Rollers in a cable-laying trailer are plain aluminium tubes, 24 mm outside and 20 mm inside. Design the end piece that lets a tube turn in its ball bearing. The datum is the tube's end face, measured outward.

The bearing is 8 × 16 × 5 mm and starts at 4.5 mm. Its inner ring is 10.5 mm across, and only that ring may be touched. At one roller the bearing's housing is just 19 mm across. Cable reels, 224 mm in diameter, are drawn over it sideways onto the tube, and may arrive up to 1.8 mm too low. They must ride up without catching.

One end carries up to 150 N at about 500 rpm. No torque passes through this piece. The tube has no cross holes, and we want none. Seven per trailer, so 14 a year, all alike.

With no torque to pass, the piece can simply be bonded into the tube. A plug 19.95 mm across and 12 mm long leaves a thin, even gap for the adhesive and, less its 0.8 mm chamfer, about 700 mm² to hold on.

Outside the tube comes a 3 mm collar, flush with it at 24 mm. Its outer edge has a 2.5 mm chamfer at 45°, which brings it down to 19 mm, level with the bearing's housing. A reel that hangs 1.8 mm low meets this slope and climbs onto the tube.

Next, a 10.5 mm shoulder faces the inner ring only and leaves 0.1 mm of end play. The 8 mm journal then runs through the bearing. At its root 150 N bends it with 150 × 2.6 / 50 = 8 MPa, so aluminium will do.

It is turned in two set-ups. All seven get the chamfer, though one roller end needs it, because one drawing and one batch cost less than two.

The part in FreeCAD (millimetres):

```python
"""Journal. Bonded into a roller's tube, which ends at Z = 0."""

import FreeCAD as App
import Part
from FreeCAD import Vector

CHEEK_Y = 199
ROLLER_TUBE_D = 24
ROLLER_TUBE_WALL = 2
JOURNAL_D = 8
JOURNAL_PLUG = 12
ROLLER_COLLAR = 3
ROLLER_SHOULDER = 1.4
ROLLER_LEAD_IN = 2.5
ROLLER_END_Y = CHEEK_Y - 0.1 - ROLLER_SHOULDER - ROLLER_COLLAR


def chamfered(*corners):
    """Corners (r, z) or (r, z, chamfer) of a turned section."""
    points = []
    for k, corner in enumerate(corners):
        here = Vector(corner[0], 0, corner[1])
        if len(corner) == 2:
            points.append(here)
            continue
        for other in (corners[k - 1], corners[(k + 1) % len(corners)]):
            direction = Vector(other[0], 0, other[1]) - here
            direction.normalize()
            points.append(here + direction * corner[2])
    return points


def half_section(points):
    return Part.Face(Part.makePolygon(points + [points[0]]))


JOURNAL_L = CHEEK_Y + 5 - ROLLER_END_Y
PLUG_R = ROLLER_TUBE_D / 2 - ROLLER_TUBE_WALL - 0.025


def journal_section(length):
    shoulder = ROLLER_COLLAR + ROLLER_SHOULDER
    return chamfered((0, -JOURNAL_PLUG), (PLUG_R, -JOURNAL_PLUG, 0.8), (PLUG_R, 0), (ROLLER_TUBE_D / 2, 0), (ROLLER_TUBE_D / 2, ROLLER_COLLAR, ROLLER_LEAD_IN), (5.25, ROLLER_COLLAR), (5.25, shoulder),
                     (JOURNAL_D / 2, shoulder), (JOURNAL_D / 2, length, 0.5), (0, length))


section = journal_section(JOURNAL_L)

result = half_section(section).revolve(Vector(0, 0, 0), Vector(0, 0, 1), 360)
Part.show(result)
```
